In our plate lift the table hangs on links 96 mm long. An arm of half that length, from the links' middle to a fixed bracket, makes the table rise in a straight line. You are designing the arm.

Its two pivot axes are 48 mm apart and must be parallel. At each one a ground pin, 3.96 mm in diameter, must sit fixed in the arm and stick out on both sides into bushes. The bushes' flanges face each other 30.2 mm apart; leave 0.1 mm play each side. At the bracket, the floor is 9 mm below the axis. At the links, an 8 mm rod crosses 18 mm from the axis, toward the table; the links always lean as far from level as the arm, but the other way. The arm swings from 28 to 73 degrees and is pushed endwise with up to 103 N.

One per lift, 200 a year, wiped with alcohol now and then.

Two thin straps would need spacers and could twist. A solid block, 30 mm wide, fills the space between the flanges with 0.1 mm each side and supports each pin over its whole middle. Stock bar 30 mm wide can be some 0.3 mm off, which is more than the play allows. The arm is therefore sawn from 35 × 10 mm aluminium bar, and its two sides are milled to 30 ± 0.05 mm; the ends stay as sawn.

Length is 58 mm: 48 between the axes and 5 beyond each. The end corners then reach 7.1 mm from the axis, which clears both the bracket's floor at 9 mm and the rod, whose surface is 14 mm away. Square ends are therefore good enough. With the lift down, the rod lies over the arm's upper side, 18 × sin 56° = 14.9 mm from its middle line, which leaves 5.9 mm between them.

The two 4 mm holes are drilled and reamed in one jig, which sets the 48 mm and keeps them parallel. They leave 0.04 mm on the pins' diameter for retaining compound. At 103 N, the 6 mm of height left beside a hole is stressed below 1 MPa. The arm is tumbled and anodised.

The part in FreeCAD (millimetres):

```python
"""Control arm."""

import FreeCAD as App
import Part
from FreeCAD import Vector

LINK_L = 96
BAR_W = 30
PIN_D = 4
TABLE_BAR = 10


def both(size):
    return -size, size


length = LINK_L / 2 + TABLE_BAR
pivots = both(LINK_L / 4)

bar = Part.makeBox(length, BAR_W, TABLE_BAR, Vector(-length / 2, -BAR_W / 2, -TABLE_BAR / 2))
for x in pivots:
    bar = bar.cut(Part.makeCylinder(PIN_D / 2, BAR_W, Vector(x, -BAR_W / 2, 0), Vector(0, 1, 0)))

result = bar
Part.show(result)
```
